- Housing for the small circuit board that links a PC to a motion kit. It stands upright on a desk or shelf.
- Datum: on the rear face, in the middle of the lid's four screws; y up, z toward the lid.
- Board: 1.6 mm thick, from y -22.5 to 35; 34 mm wide up to y 25.5, then 25 mm. Two M2.5 screws at (-13, -19) and (13, 19). Soldered pins stand out below it.
- Top end: micro-USB socket, its axis 1.3 mm above the board. The plug's grip measures up to 10.6 x 8.5 mm.
- Bottom end: RJ45 socket with its mouth at y -22.5. With the plug in, the case must still stand, and a finger must reach the latch from behind.
- A flat lid closes the front, with M3 screws on a 35.5 x 65 mm rectangle.
- Limit: 55 x 85 x 25 mm.
- 300 a year.

At 300 a year a mould is hard to justify, so the case is milled from 6061-T6 bar and powder-coated black. It measures 45.5 x 84 x 18 mm, with the sides drawn in to 39 mm at the middle.

The pocket follows the board with 0.5 mm of play. It narrows to 26 mm at both ends, which leaves solid corners for M3 threads 8 mm deep. The thinnest walls are 2 mm.

The board rests 4.5 mm above the rear face on two ledges with the M2.5 threads. Between them the floor drops to 1.5 mm, so the soldered pins have 3 mm of room.

The USB window is 12 x 9.5 mm, because the plug's grip has to enter the wall to seat fully.

The bus plug lies in a bay 20 mm wide, open at the lower end and at the rear. The case stands on the two feet beside the bay, and the cord has to turn out to the rear above the desk. For that the socket's mouth is 24 mm inside: a plain RJ45 plug stands about 10 mm out of it, and the other 14 mm leave the 3.5 mm cord an inside bend radius of 10.5 mm, three times its thickness. With the mouth only 15 mm inside, as in a case of 75 mm, the radius would be 1.5 mm, and the cord would kink or lift the case. So the lower end lies 9 mm further from the datum than the upper one. The lid's designer is asked for the same 9 mm at the lid's lower end, with its screws left where they are.

The model, in CadQuery:

```python
"""Controller case."""

import math
import cadquery as cq

PITCH = {2.5: 0.45, 3: 0.5, 4: 0.7, 5: 0.8, 6: 1.0, 8: 1.25}
DRILL_POINT = 140
BOARD_T = 1.6
CASE_W = 45.5
CASE_L = 75  # without the feet
CASE_FEET = 9  # below CASE_L and RJ45_RECESS: room for the bus cord to turn out to the rear
CASE_H = 18
CASE_WAIST = 39
CASE_SCREW_PITCH, CASE_TAP = (35.5, 65), 8
CASE_ROOM, CASE_FLOOR, CASE_BOSS, CASE_LEDGE = ((35, 52), (26, 71)), 1.5, 3, (9, 15)
LINK_HOLES, LINK_PLAY = ((-13, -19), (13, 19)), 0.5
USB_WINDOW = (12, 9.5, 2)  # it passes the largest micro-B overmould, 10.6 x 8.5
RJ45_RECESS, BUS_BAY_W = 15, 20  # the bus plug lies in a bay that is open at the end and the back, where a finger reaches its latch
LINK_Z = CASE_FLOOR + CASE_BOSS


def grid(width, length):
    return [(x * width / 2, y * length / 2) for x, y in ((-1, -1), (1, -1), (1, 1), (-1, 1))]


def outline(points):
    """A closed polygon; the third number rounds that corner."""
    corners = [(x, y) for x, y, _ in points]
    sketch = cq.Sketch().polygon(corners + corners[:1])
    for x, y, radius in points:
        sketch = sketch.reset().vertices(cq.selectors.NearestToPointSelector((x, y, 0))).fillet(radius)
    return sketch.reset()


def drill_depth(d, depth):
    return depth + 2 * PITCH[d]


def point_length(d):
    return d / 2 / math.tan(math.radians(DRILL_POINT / 2))


def tapped(d, depth):
    """A blind tapped hole, down from z = 0."""
    core, full = d - PITCH[d], drill_depth(d, depth)
    return (
        cq.Workplane("XZ")
        .polyline([
            (0, 0), (d / 2, 0), (d / 2, -depth), (core / 2, -depth),
            (core / 2, -full), (0, -full - point_length(core)),
        ])
        .close()
        .revolve(360, (0, 0, 0), (0, 1, 0))
    )


def case_outline():
    x, y, waist = CASE_W / 2, CASE_L / 2, CASE_WAIST / 2
    upper = [(waist, y - 14, 14), (x, y - 7, 6), (x, y, 4.5)]
    upper += [(-a, b, r) for a, b, r in reversed(upper)]
    return outline(upper + [(a, -b - CASE_FEET * (b == y), r) for a, b, r in reversed(upper)])  # only the end moves: the lower screws need the full width


def case_room():
    (wide, short), (narrow, long) = [(w / 2, l / 2) for w, l in CASE_ROOM]
    upper = [(wide, short, 3.2), (narrow, short, 1), (narrow, long, 3.2)]
    upper += [(-a, b, r) for a, b, r in reversed(upper)]
    return outline(upper + [(a, -b, r) for a, b, r in reversed(upper)])


def case_well():
    """The room under the board; two ledges stay for its screws."""
    (wide, short), (narrow, long) = [(w / 2, l / 2) for w, l in CASE_ROOM]
    x, y = CASE_LEDGE
    half = [(narrow, -long, 3.2), (narrow, -short, 1), (wide, -short, 3.2), (wide, y, 3.2), (x, y, 3), (x, long, 3.2)]
    return outline(half + [(-a, -b, r) for a, b, r in half])


def bus_bay():
    return outline([(x, y - CASE_L / 2, 3.5) for x, y in grid(BUS_BAY_W, 2 * (RJ45_RECESS - LINK_PLAY))])


case = cq.Workplane("XY").placeSketch(case_outline()).extrude(CASE_H)
case = case.cut(cq.Workplane("XY", origin=(0, 0, LINK_Z)).placeSketch(case_room()).extrude(CASE_H))
case = case.cut(cq.Workplane("XY", origin=(0, 0, CASE_FLOOR)).placeSketch(case_well()).extrude(CASE_BOSS))
case = case.cut(cq.Workplane("XY").pushPoints(LINK_HOLES).circle(2.5 / 2).extrude(CASE_H))
case = case.cut(cq.Workplane("XY").placeSketch(bus_bay()).extrude(CASE_H))

usb_width, usb_height, usb_radius = USB_WINDOW
case = case.cut(
    cq.Workplane("XZ", origin=(0, CASE_L / 2, LINK_Z + BOARD_T + 1.3))
    .rect(usb_width, usb_height)
    .extrude(4)
    .edges("|Y")
    .fillet(usb_radius)
)

screw_hole = tapped(3, CASE_TAP)
for x, y in grid(*CASE_SCREW_PITCH):
    case = case.cut(screw_hole.translate((x, y, CASE_H)))

result = case
```
